A floor track for a travelling robot is built in sections 1,785 mm long. On one side, a single part must carry both the guide rail and the drive rack. Measure across from the rail's centreline and along from the section's end.

- It is fixed to a steel box beam 120 mm wide, centred under the rail. Up to 25 mm of height is free between beam and rail.
- Rail: 45 mm wide, M12 screws every 105 mm, the first at 52.5 mm. A carriage block loads it with up to 13 kN.
- Rack: its back is 74 mm from the centreline and its underside is level with the rail's. M8 screws lie 86 mm out, every 255 mm from 127.5 mm. Two 8 mm dowels lie on the same line at 255 and 1,530 mm. The drive pushes with up to 6 kN.
- Rail and rack must stay parallel over the whole length.
- The passing pinion reaches to 105 mm from the centreline and 0.5 mm below the rack's underside.
- 360 are needed a year.

Parallelism decides the shape. One ridge, 5 mm high and 51.5 mm wide, stands between rail and rack. Both are pushed against it, so two flanks milled in one clamping set their distance everywhere.

The bar is S235, which welds to the beam without trouble. It is sawn from flat stock, welded on, and only then milled, drilled and reamed, because welding would pull finished seats out of line.

Under the seats it is 18 mm thick. The M12 screws reach 14 mm into it, or about 1.2 diameters. If the two dowels alone took the 6 kN, they would see 6,000 / (2 × 50) = 60 MPa in shear.

The width is 150 mm, from 50 mm on the inner side to 100 mm on the rack side. This outer edge stays almost 5 mm clear of the pinion's tips, so the rack's teeth overhang the bar.

The model, in FreeCAD:

```python
"""Rack seat."""

import FreeCAD as App
import Part
from FreeCAD import Vector


def grid(us, vs):
    return [(u, v) for u in us for v in vs]


RAIL_PITCH = 105  # size 45 profile rail
SECTION = 17 * RAIL_PITCH
GAUGE = 800
SEAT_T, RAIL_SEAT_W, RACK_SEAT_W = 18, 100, 150
RIDGE_H = 5
RAIL_W = 45
RACK_BACK = 474
RACK_HOLE = 12
RACK_HOLE_PITCH = SECTION / 7
RACK_HOLE_X = GAUGE / 2 - RACK_BACK - RACK_HOLE
RAIL_BOLT_D = 12
RAIL_BOLT_SPOTS = grid((0,), [RAIL_PITCH * (k + 0.5) for k in range(17)])
RACK_BOLT_D = 8
RACK_BOLT_SPOTS = grid((RACK_HOLE_X,), [RACK_HOLE_PITCH * (k + 0.5) for k in range(7)])
RACK_DOWEL_D = 8
RACK_DOWEL_SPOTS = grid((RACK_HOLE_X,), (RACK_HOLE_PITCH, SECTION - RACK_HOLE_PITCH))
RIDGE_XS = (GAUGE / 2 - RACK_BACK, -RAIL_W / 2)


def block(x0, x1, y0, y1, z0, z1):
    return Part.makeBox(x1 - x0, y1 - y0, z1 - z0, Vector(x0, y0, z0))


def holes(spots, d):
    """Cutters that go right through the seat."""
    return [Part.makeCylinder(d / 2, SEAT_T + 2, Vector(x, y, -SEAT_T - 1)) for x, y in spots]


seat = block(RAIL_SEAT_W / 2 - RACK_SEAT_W, RAIL_SEAT_W / 2, 0, SECTION, -SEAT_T, 0)
seat = seat.fuse(block(*RIDGE_XS, 0, SECTION, 0, RIDGE_H)).removeSplitter()
seat = seat.cut(
    holes(RAIL_BOLT_SPOTS, RAIL_BOLT_D)
    + holes(RACK_BOLT_SPOTS, RACK_BOLT_D)
    + holes(RACK_DOWEL_SPOTS, RACK_DOWEL_D)
)

result = seat
Part.show(result)
```
